Half of the gearbox in a toy robot's foot, the side at negative x; a lid closes it at x = 0. Zero is the floor under the ankle, places are (y, z).

- Motor at (0, 15.3): 20.1 across, 15.1 over its front and rear flats, reaching x = -15.2. Its 6.1 mm rear bearing and two terminals, 6.6 above and below, stick out.
- 2 mm gear pins at (11, 15.3) from x = -3 and (22.3, 13.1) from x = -6, fixed in this half.
- Axle at (33.1, 11): 2.5 across, with a 3.8 mm collar to x = -4.2. Wheels start at x = -7.4.
- Gears reach x = -3.4, but the first pin's only x = 0. Their largest tip radii are 9.35 on the second pin and 8.35 on the axle.
- The foot's 4.2 mm bosses pass at (-13.4, 17) and (48.4, 12).

At stall the axle's gear is pushed with 12 N, and the robot's 5 N may rest on the foot. Greased, indoors, 200,000 a year.

The case is also the axle's bearing, so I mould it in acetal, which runs well on steel without bushes. The wall is 1.2 mm, shaped as overlapping round pockets that follow motor and gears.

The axle's bore is 2.65 mm, 0.15 over the journal, and 2.7 mm long. A recess 6.2 across gives the collar room. About two thirds of the 12 N tooth force falls on this side. With half of the weight that makes some 10.5 N, or 10.5 / (2.5 x 2.7) = 1.6 MPa.

The gear pins press into 1.98 mm seats, so they stand ready while the gears are loaded. The boss at the second pin ends 0.2 mm short of its gear and takes end thrust. The bosses of the axle and the second pin stop at x = -7.1, inside the wheels.

The motor lies in a flat-sided pocket that keeps it from turning, with openings for its bearing and terminals. Three ears, 1.4 thick, carry the lid's two screws and 4.4 mm holes for the foot's bosses.

CAD program (FreeCAD, mm):

```python
"""Gearbox case."""

import math
import FreeCAD as App
import Part
from FreeCAD import Vector

DRAFT = 0.6
PLAY = 0.15  # each side of a running fit, and in all round a steel pin
SNUG = 0.1  # each side of a trapped piece, and in all across the motor and round a loose pin
STEEL_TIGHT = 0.02
SMALL_PILOT, SMALL_BOSS = 1.8, 4.2
MODULE = 0.5
SHIFT = 0.3
STAGES = ((10, 34), (10, 36), (12, 32))  # 32.6 : 1, so 3800 rpm give 116 rpm and 134 mm/s
CENTRES = [MODULE * (a + b) / 2 for a, b in STAGES]  # under load the play of the bores adds 0.15
TRAIN_SLOPE = 11
WHEEL_D = 22
PIN_D = 2
AXLE_D = 2.5
AXLE_COLLAR = (3.8, 0.8)
MOTOR_AT = (0, WHEEL_D / 2 + sum(CENTRES[1:]) * math.sin(math.radians(TRAIN_SLOPE)))
FIRST_AT, SECOND_AT, AXLE_AT = ((CENTRES[0] + r * math.cos(math.radians(TRAIN_SLOPE)), MOTOR_AT[1] - r * math.sin(math.radians(TRAIN_SLOPE))) for r in (0, CENTRES[1], sum(CENTRES[1:])))
MOTOR_X, MOTOR_D, MOTOR_FLATS, MOTOR_L, MOTOR_BOSS, MOTOR_TAB = 9.8, 20.1, 15.1, 25, (6.1, 1.6), 6.6  # 130 frame
FIRST_X = (0, 3.8, 12.2, 14.7)
SECOND_X = (-3.4, 0.4, 2.9, 3.4)
OUTPUT_X = (-3.4, -0.3)
CASE_WALL, CASE_ROOM, CASE_BOSS, CASE_FLANGE = 1.2, 4, 7.1, 1.4
CASE_EARS = (((-6, 5), (-14, 5), (-17, 13), (-17, 21), (-6, 21)), ((13, 21), (25, 19), (21, 29.2), (16, 29.2)), ((40, 7), (52, 8.3), (52, 15.7), (40, 17)))
CASE_SCREWS = ((-11.6, 8), (18.6, 26.4))
FOOT_SCREWS = ((-13.4, 17), (48.4, 12))


def tan(degrees):
    return math.tan(math.radians(degrees))


def cone(at, d, x0, x1, draft=0.0):
    """A round post or hole, d across at x0, that widens by draft toward x1."""
    base = Vector(x0, *at)
    way = Vector(math.copysign(1, x1 - x0), 0, 0)
    high = abs(x1 - x0)
    if draft:
        return Part.makeCone(d / 2, d / 2 + high * tan(draft), high, base, way)
    return Part.makeCylinder(d / 2, high, base, way)


def prism(outline, x0, x1, r):
    """A pad with this outline in y and z, its corners rounded by r."""
    points = [Vector(x0, y, z) for y, z in outline]
    solid = Part.Face(Part.makePolygon(points + points[:1])).extrude(Vector(x1 - x0, 0, 0))
    corners = [e for e in solid.Edges if e.BoundBox.XLength > abs(x1 - x0) / 2]
    return solid.makeFillet(r, corners)


def tip_radius(teeth, shift):
    return MODULE * (teeth / 2 + 1 + shift)


def case_body(wall=0.0):
    """The room in half a gearbox, grown by wall."""
    def pocket(at, r, depth):
        return cone(at, 2 * (r + wall), -(depth + wall), CASE_WALL - wall, DRAFT)

    can = MOTOR_L - MOTOR_X + SNUG
    flat = (MOTOR_FLATS + SNUG) / 2 + wall
    gears = [tip_radius(teeth, -SHIFT) + 0.4 for _, teeth in STAGES]
    x0, x1 = -(can + wall + 1), 2
    wide = flat + (x1 - x0) * tan(DRAFT)
    points = [Vector(x0, -flat, -10), Vector(x1, -wide, -10), Vector(x1, wide, -10), Vector(x0, flat, -10)]
    flats = Part.Face(Part.makePolygon(points + points[:1])).extrude(Vector(0, 0, 50))
    motor = pocket(MOTOR_AT, (MOTOR_D + SNUG) / 2, can).common(flats)
    return [motor, pocket(FIRST_AT, gears[0], CASE_ROOM), pocket(SECOND_AT, gears[1], CASE_ROOM), pocket(AXLE_AT, gears[2], CASE_ROOM)]


def case_pin_holes():
    """The seats of the gear pins: tight in the inner half."""
    d = PIN_D - STEEL_TIGHT
    return [cone(FIRST_AT, d, 1, -3), cone(SECOND_AT, d, 0, -6.05)]


outside = case_body(CASE_WALL)
outside += [prism(ear, 0, -CASE_FLANGE, 1.5) for ear in CASE_EARS]
outside += [cone(at, SMALL_BOSS + 0.6, -CASE_ROOM - CASE_WALL, -1, DRAFT) for at in CASE_SCREWS]
half = outside[0].multiFuse(outside[1:]).removeSplitter()
for room in case_body():
    half = half.cut(room)

posts = [cone(at, d, -(SECOND_X[3] + 0.2), -CASE_BOSS) for at, d in ((SECOND_AT, 5), (AXLE_AT, 6))]
posts.append(cone(FIRST_AT, 4.4, FIRST_X[0] - 0.2, -CASE_ROOM - 0.5, 1))
half = half.multiFuse(posts).removeSplitter()

holes = [cone(AXLE_AT, 6.2, 0, OUTPUT_X[0] - AXLE_COLLAR[1] - 0.2)]  # the axle's collar runs here
holes += [*case_pin_holes(), cone(AXLE_AT, AXLE_D + PLAY, 0, -10)]
holes += [cone(at, SMALL_PILOT + 0.05, 1, -8, -DRAFT) for at in CASE_SCREWS]
holes += [cone(at, SMALL_BOSS + 2 * SNUG, -3, 3) for at in FOOT_SCREWS]
holes.append(cone(MOTOR_AT, MOTOR_BOSS[0] + 2 * SNUG, -12, -22))
tabs = 2 * MOTOR_TAB + 2
holes.append(Part.makeBox(10, 3.2, tabs, Vector(-22, MOTOR_AT[0] - 1.6, MOTOR_AT[1] - tabs / 2)))  # for the terminals
for hole in holes:
    half = half.cut(hole)

result = half.removeSplitter()
Part.show(result)
```
